This is the upper half of the rod in a levelling cylinder. It guides the piston at the top, and carries a sensor mast that must follow the piston exactly.

- Below, it joins a piston with a 25 mm pilot 8 mm long and an M24 stud reaching 42 mm from the piston's face.
- It runs through a gland with seals for a 45 mm rod. The gland is slipped over the rod's top end at assembly; the seals' free lips measure 43.6 mm.
- With the piston at its lowest, the gland's outer face is 480 mm above the piston's face. The mast's seat must stand at least 180 mm higher still.
- The mast's arm is 12.7 mm thick and held by one M20 × 40 bolt.
- Bending at the piston's end 0.83 kN m, falling to nothing at the gland.
- The rod must be held while it is screwed tight.
- Cement splashes and grit.
- 240 a year.

Seals want a hard, smooth rod, so I start from ground C45 bar, saw it to 681 mm and hard chrome it. That puts the mast's seat 201 mm above the gland at the lowest position.

The lower end is ground square and has a 25 mm counterbore, 10 mm deep, then M24 to 48 mm. The piston's face and pilot keep it in line. Beside the counterbore the section modulus is 8,090 mm³, so 0.83 kN m gives 103 MPa.

The top 12 mm are a 42 mm neck with flats 36 mm apart. A spanner there can't scar the sealing surface, and the neck passes the 43.6 mm lips without touching them. A cone 4 mm long then opens the seals to 45 mm. The M20 thread is 34 mm deep; the bolt uses 27.

CAD program (FreeCAD, mm):

```python
"""Upper rod."""

import FreeCAD as App
import Part
from FreeCAD import Vector

ROD_D = 45
BARREL_LOW = 375
BARREL_TOP = 1039
LIFT = (-40, 310)
GLAND_L = 130
PISTON_L = BARREL_TOP - BARREL_LOW - 2 * GLAND_L - (LIFT[1] - LIFT[0])
PISTON_Z = BARREL_LOW + GLAND_L - LIFT[0]
PISTON_STUD = 42
PISTON_PILOT = (25, 8)
ROD_TOP = 1280
ROD_NECK, ROD_NECK_L, ROD_FLATS, ROD_LEAD = 42, 12, 36, 4  # a 20 degree cone leads each rod into its seals
UP = Vector(0, 0, 1)
DOWN = Vector(0, 0, -1)

ROD_COUNTERBORE, ROD_HOLE = PISTON_PILOT[1] + 2, PISTON_STUD + 6

UPPER_ROD_L = ROD_TOP - PISTON_Z - PISTON_L
neck_z = UPPER_ROD_L - ROD_NECK_L
lead_z = neck_z - ROD_LEAD

body = Part.makeCylinder(ROD_D / 2, lead_z)
lead = Part.makeCone(ROD_D / 2, ROD_NECK / 2, ROD_LEAD, Vector(0, 0, lead_z))
neck = Part.makeCylinder(ROD_NECK / 2, ROD_NECK_L, Vector(0, 0, neck_z))
flats = Part.makeBox(ROD_FLATS, ROD_D, ROD_NECK_L, Vector(-ROD_FLATS / 2, -ROD_D / 2, neck_z))
rod = body.multiFuse([lead, neck.common(flats)]).removeSplitter()

rod = rod.cut(Part.makeCylinder(PISTON_PILOT[0] / 2, ROD_COUNTERBORE, Vector(0, 0, 0), UP))
rod = rod.cut(Part.makeCylinder(24 / 2, ROD_HOLE, Vector(0, 0, 0), UP))  # M24
rod = rod.cut(Part.makeCylinder(20 / 2, 34, Vector(0, 0, UPPER_ROD_L), DOWN))  # M20

result = rod
Part.show(result)
```
